- Job: fixed body of a robot joint actuator; carries motor and gear set and leads their heat to the link.
- Datum: axis and link face; depths run rearward.
- Link: eight M3 screws on a 100 mm circle, first 22.5° from the top; 64 mm pilot bore, over 1.6 mm deep, its edge chamfered 0.9 mm to clear the 0.8 mm fillet at the pilot's foot.
- Output bearing: 58 × 7 mm, depth 3 to 10, held in front by a shim and a 1.5 mm snap ring; 3.1 kN radial.
- Ring gear: 56.06 mm outside, pressed in, depth 11.3 to 24.4; a straight knurl on its front 4 mm cuts into the seat and keys it; 53 N m.
- Rear bearing: 52 × 7 mm, depth 24.4 to 31.4; 2.9 kN.
- Fits: the ring gear and both bearings' outer rings are pressed in with retaining compound, good for 180 °C; at 100 °C the bearing seats let go and the compound holds.
- Stator: 66 mm bore with a flat 32.5 mm above the axis, depth 8.5 to 26.6.
- Rotor: 92.8 mm outside; its web starts at depth 33.5 between radii 25 and 28.9, nearer beyond.
- Leads: flat bundle, 10 × 2.6 mm, passing outside the rotor at the top.
- Rear plate: 95 mm spigot, face at depth 38, four M3 on the link's circle.
- Dry air, up to 100 °C; 6,000 a year.

One cup with an inner tube holds everything on a common axis: gears inside the tube, stator on it, rotor round it. At 6,000 a year I die cast it in A380, parted at the rear face, and machine only the seats, faces, rotor bore and threads. Paint covers the outside; the link face stays bare for heat.

The link's 100 mm screw circle lies outside the 95 mm rotor bore, so eight 6 mm ribs carry the threads and the drum between them stays at 99 mm, with about 2 mm of wall. A 16 mm ridge at the top makes room for the leads.

The tube's bore steps down from 58 to 56 to 52 mm, so both bearings and the ring gear go in from the front. Twelve flutes core out the thick metal under the stator's seat and leave at least 2.3 mm round the ring gear. A flat on that seat clocks the stator. Each rib is tapped M3 at both ends, 7 mm deep.

The model, in FreeCAD:

```python
"""Housing. Die-cast cup; its machined faces are masked for painting."""

import FreeCAD as App
import Part
from FreeCAD import Vector
from math import acos, atan2, cos, pi, radians, sin, tan

DRUM_D, DRUM_LENGTH, DRUM_DRAFT = 99, 38, 0.5
RIB_COUNT, RIB_CIRCLE, RIB_D, RIB_BLEND = 8, 100, 6, 2
RIB_ANGLES = [(k + 0.5) * 360 / RIB_COUNT for k in range(RIB_COUNT)]
RIDGE_WIDTH, RIDGE_R, RIDGE_EDGE = 16, 52.6, 1
PILOT_D, PILOT_HEIGHT, PILOT_FILLET, PILOT_EDGE = 64, 1.6, 0.8, 0.4
LEAD_IN = 0.3
RIB_THREAD, RIB_MOUTH = 7, 4  # M3, its depth
FRONT_WALL, DRUM_BORE, BORED_FROM, CORE_DRAFT, CORE_CORNER, CAST_FILLET = 2.8, 95, 5.5, 1.2, 1, 1.5
CHANNEL_WIDTH, CHANNEL_DEPTH, CHANNEL_ROOF, CHANNEL_DRAFT = 11, 8, 50.2, 1  # way for the motor's leads
STATOR_SEAT_D, STATOR_FLAT, STATOR_SHOULDER_D, STATOR_SEAT_END = 65.9, 32.45, 67.8, 27
FLUTES, FLUTE_WIDTH, FLUTE_DEPTH, FLUTE_FLOOR, FLUTE_Z, FLUTE_DRAFT = 12, 10, 4, 30.8, 10.5, 2  # core out the stator's seat
TUBE_END_D, TUBE_END, TUBE_LIP_D = 57, 32.7, 49.6
GROOVE_D, GROOVE_WIDTH = 59.8, 1.6  # for the snap ring
OUTPUT_BEARING, OUTPUT_BEARING_Z = (45, 58, 7), 3
CARRIER_BEARING, CARRIER_BEARING_Z = (40, 52, 7), 24.4  # 6808
SEAT_PRESS = 0.02
SHIM, SHIM_RANGE = (55, 57.9, 0.3), 0.2  # between snap ring and output bearing, picked to preload the pair by 0 to 0.02
SNAP_THICK = 1.5
SNAP_Z = OUTPUT_BEARING_Z - SHIM[2] - SNAP_THICK
RING_SEAT_D = 56
RING_END = CARRIER_BEARING_Z
STATOR_Z = 8.5
METRIC = {2.5: (0.45, 2.05, 2.9, 4.5, 2), 3: (0.5, 2.5, 3.4, 5.5, 2.5), 5: (0.8, 4.2, 5.5, 8.5, 4)}
DRILL_POINT = 140
ORIGIN, AXIS = Vector(0, 0, 0), Vector(0, 0, 1)


def lean(length, angle):
    return length * tan(radians(angle))


def closed_wire(corners):
    """Joins corners by lines; a corner is one point, or the three points of an arc."""
    edges = []
    for last, corner in zip(corners[-1:] + corners[:-1], corners):
        if last[-1].distanceToPoint(corner[0]) > 1e-6:
            edges.append(Part.LineSegment(last[-1], corner[0]).toShape())
        if len(corner) == 3:
            edges.append(Part.Arc(*corner).toShape())
    return Part.Wire(edges)


def half_section(*corners):
    """The section of a round piece from its corners (r, z); a third number is the corner's radius."""
    points = [Vector(corner[0], 0, corner[1]) for corner in corners]
    rounded = []
    for k, corner in enumerate(corners):
        point = points[k]
        if len(corner) == 2:
            rounded.append([point])
            continue
        radius = corner[2]
        back = (points[k - 1] - point).normalize()
        ahead = (points[(k + 1) % len(points)] - point).normalize()
        half = back.getAngle(ahead) / 2
        middle = (back + ahead).normalize()
        rounded.append([point + back * (radius / tan(half)),
                        point + middle * (radius / sin(half) - radius),
                        point + ahead * (radius / tan(half))])
    return Part.Face(closed_wire(rounded))


def turned(*corners):
    return half_section(*corners).revolve(ORIGIN, AXIS, 360)


def drilled_depth(size, thread):
    return thread + 2 * METRIC[size][0]


def tapped_hole(size, thread, mouth):
    """A blind, countersunk metric thread that runs from z = 0 toward +z."""
    core, depth = METRIC[size][1] / 2, drilled_depth(size, thread)
    return turned((0, 0), (mouth / 2, 0), (size / 2, (mouth - size) / 2), (size / 2, thread), (core, thread), (core, depth), (0, depth + lean(core, 90 - DRILL_POINT / 2)))


# An outline is a list of arcs (x, y, radius, start, end), counterclockwise and joined by lines.
# The angles are those of the outward normal; a hollow arc has a negative radius.


def drum_outline(grow=0):
    """The drum with its eight ribs and the ridge for the leads."""
    rib, blend = RIB_CIRCLE / 2, DRUM_D / 2 + RIB_BLEND  # radii on which the arcs' centres lie
    turn = acos((blend**2 + rib**2 - (RIB_D / 2 + RIB_BLEND)**2) / (2 * blend * rib))
    side = atan2(blend * sin(turn), blend * cos(turn) - rib)
    ribs = []
    for a in map(radians, RIB_ANGLES):
        ribs.append([
            (blend * cos(a - turn), blend * sin(a - turn), -RIB_BLEND, a - turn, a - side),
            (rib * cos(a), rib * sin(a), RIB_D / 2, a - side, a + side),
            (blend * cos(a + turn), blend * sin(a + turn), -RIB_BLEND, a + side, a + turn),
        ])

    foot_x, edge_x, edge = RIDGE_WIDTH / 2 + RIB_BLEND, RIDGE_WIDTH / 2 - RIDGE_EDGE, RIDGE_R - RIDGE_EDGE
    foot, top = acos(foot_x / blend), acos(edge_x / edge)
    ridge = [
        (foot_x, blend * sin(foot), -RIB_BLEND, foot, 0),
        (edge_x, edge * sin(top), RIDGE_EDGE, 0, top),
        (0, 0, RIDGE_R, top, pi - top),
        (-edge_x, edge * sin(top), RIDGE_EDGE, pi - top, pi),
        (-foot_x, blend * sin(foot), -RIB_BLEND, pi, pi - foot),
    ]

    quarter = RIB_COUNT // 4
    bumps = ribs[:quarter] + [ridge] + ribs[quarter:]
    arcs = []
    last = bumps[-1][-1][4] - 2 * pi
    for bump in bumps:
        arcs += [(0, 0, DRUM_D / 2, last, bump[0][3])] + bump
        last = bump[-1][4]
    return [(x, y, r + grow, start, end) for x, y, r, start, end in arcs]


def rounded_rectangle(x, y, width, height, radius):
    """The outline of a rectangle centred on (x, y)."""
    return [(x + i * (width / 2 - radius), y + j * (height / 2 - radius), radius, k * pi / 2, (k + 1) * pi / 2)
            for k, (i, j) in enumerate([(1, 1), (-1, 1), (-1, -1), (1, -1)])]


def outline_wire(outline, z, grow=0):
    return closed_wire([[Vector(x + (r + grow) * cos(a), y + (r + grow) * sin(a), z) for a in (start, (start + end) / 2, end)]
                        for x, y, r, start, end in outline])


def drafted(outline, start, end, angle):
    """A prism from the depth start to end whose sides lean in by the angle."""
    return Part.makeLoft([outline_wire(outline, start), outline_wire(outline, end, -lean(end - start, angle))], True, True)


def drum_skin(start=0, end=DRUM_LENGTH):
    return drafted(drum_outline(lean(start, DRUM_DRAFT)), start, end, -DRUM_DRAFT)


def lead_channel(end=DRUM_LENGTH):
    outline = rounded_rectangle(0, CHANNEL_ROOF - CHANNEL_DEPTH / 2, CHANNEL_WIDTH, CHANNEL_DEPTH, CORE_CORNER)
    return drafted(outline, FRONT_WALL, end, -CHANNEL_DRAFT)


def flutes():
    outline = rounded_rectangle(FLUTE_FLOOR + FLUTE_DEPTH / 2, 0, FLUTE_DEPTH, FLUTE_WIDTH, CORE_CORNER)
    flute = drafted(outline, FLUTE_Z, TUBE_END, -FLUTE_DRAFT)
    return [flute.rotated(ORIGIN, AXIS, (k + 0.5) * 360 / FLUTES) for k in range(FLUTES)]


def tube_bore():
    """The seats in the housing's inner tube, (r, z) from the front: output bearing, ring gear, rear bearing. The snap ring's groove is cut separately."""
    out, ring, rear, c = (OUTPUT_BEARING[1] - SEAT_PRESS) / 2, RING_SEAT_D / 2, (CARRIER_BEARING[1] - SEAT_PRESS) / 2, LEAD_IN
    out_end, rear_end = OUTPUT_BEARING_Z + OUTPUT_BEARING[2] + SHIM_RANGE, CARRIER_BEARING_Z + CARRIER_BEARING[2]
    return [(out + c, -PILOT_HEIGHT), (out, c - PILOT_HEIGHT), (out, out_end), (ring + c, out_end), (ring, out_end + c), (ring, RING_END),
            (rear + c, RING_END), (rear, RING_END + c), (rear, rear_end), (TUBE_LIP_D / 2, rear_end), (TUBE_LIP_D / 2, TUBE_END)]


def tube_outside(stock=0):
    """The inner tube, (r, z) from its end down to the front wall; the casting has stock on the stator's seat."""
    seat, foot = STATOR_SEAT_D / 2 + stock, STATOR_SHOULDER_D / 2
    seat_foot = seat + (lean(STATOR_SEAT_END - STATOR_Z, 1) if stock else 0)
    lead_in = [(seat, STATOR_SEAT_END)] if stock else [(seat - LEAD_IN, STATOR_SEAT_END), (seat, STATOR_SEAT_END - LEAD_IN)]
    return [(TUBE_END_D / 2, TUBE_END), (TUBE_END_D / 2 + lean(TUBE_END - STATOR_SEAT_END, 3), STATOR_SEAT_END, 0.5), *lead_in,
            (seat_foot, STATOR_Z + stock), (foot, STATOR_Z + stock), (foot + lean(STATOR_Z - FRONT_WALL, 3), FRONT_WALL, CAST_FILLET)]


def cast_bore(z):
    """Radius of the drum's bore as cast."""
    return DRUM_BORE / 2 - 0.3 - lean(DRUM_LENGTH - z, CORE_DRAFT)


def drum_inside():
    """The drum's bore, (r, z) from the front wall to the mouth. It is bored where the rotor runs."""
    bore = DRUM_BORE / 2
    return [(cast_bore(FRONT_WALL), FRONT_WALL, CAST_FILLET), (cast_bore(BORED_FROM), BORED_FROM), (bore, BORED_FROM + 1), (bore, DRUM_LENGTH - LEAD_IN), (bore + LEAD_IN, DRUM_LENGTH)]


pilot = PILOT_D / 2
housing = drum_skin()
housing = housing.fuse(turned((0, -PILOT_HEIGHT), (pilot - PILOT_EDGE, -PILOT_HEIGHT), (pilot, PILOT_EDGE - PILOT_HEIGHT), (pilot, 0, PILOT_FILLET), (pilot + 2, 0), (pilot + 2, 1), (0, 1))).removeSplitter()
housing = housing.cut(turned((0, DRUM_LENGTH), (0, TUBE_END), *tube_outside(), *drum_inside()))  # room for the motor
for core in [lead_channel(), *flutes()]:
    housing = housing.cut(core)
# flat that clocks the stator
housing = housing.cut(Part.makeBox(STATOR_SEAT_D / 3, STATOR_SEAT_D / 2 - STATOR_FLAT + LEAD_IN, STATOR_SEAT_END, Vector(-STATOR_SEAT_D / 6, STATOR_FLAT, STATOR_Z)))
housing = housing.cut(turned((0, -PILOT_HEIGHT), *tube_bore(), (0, TUBE_END)))
housing = housing.cut(Part.makeCylinder(GROOVE_D / 2, GROOVE_WIDTH, Vector(0, 0, SNAP_Z)))

front_hole = tapped_hole(3, RIB_THREAD, RIB_MOUTH).translated(Vector(RIB_CIRCLE / 2, 0, 0))
rear_hole = front_hole.rotated(Vector(0, 0, DRUM_LENGTH / 2), Vector(1, 0, 0), 180)
for angle in RIB_ANGLES:
    for hole in (front_hole, rear_hole):
        housing = housing.cut(hole.rotated(ORIGIN, AXIS, angle))

result = housing.removeSplitter()
Part.show(result)
```
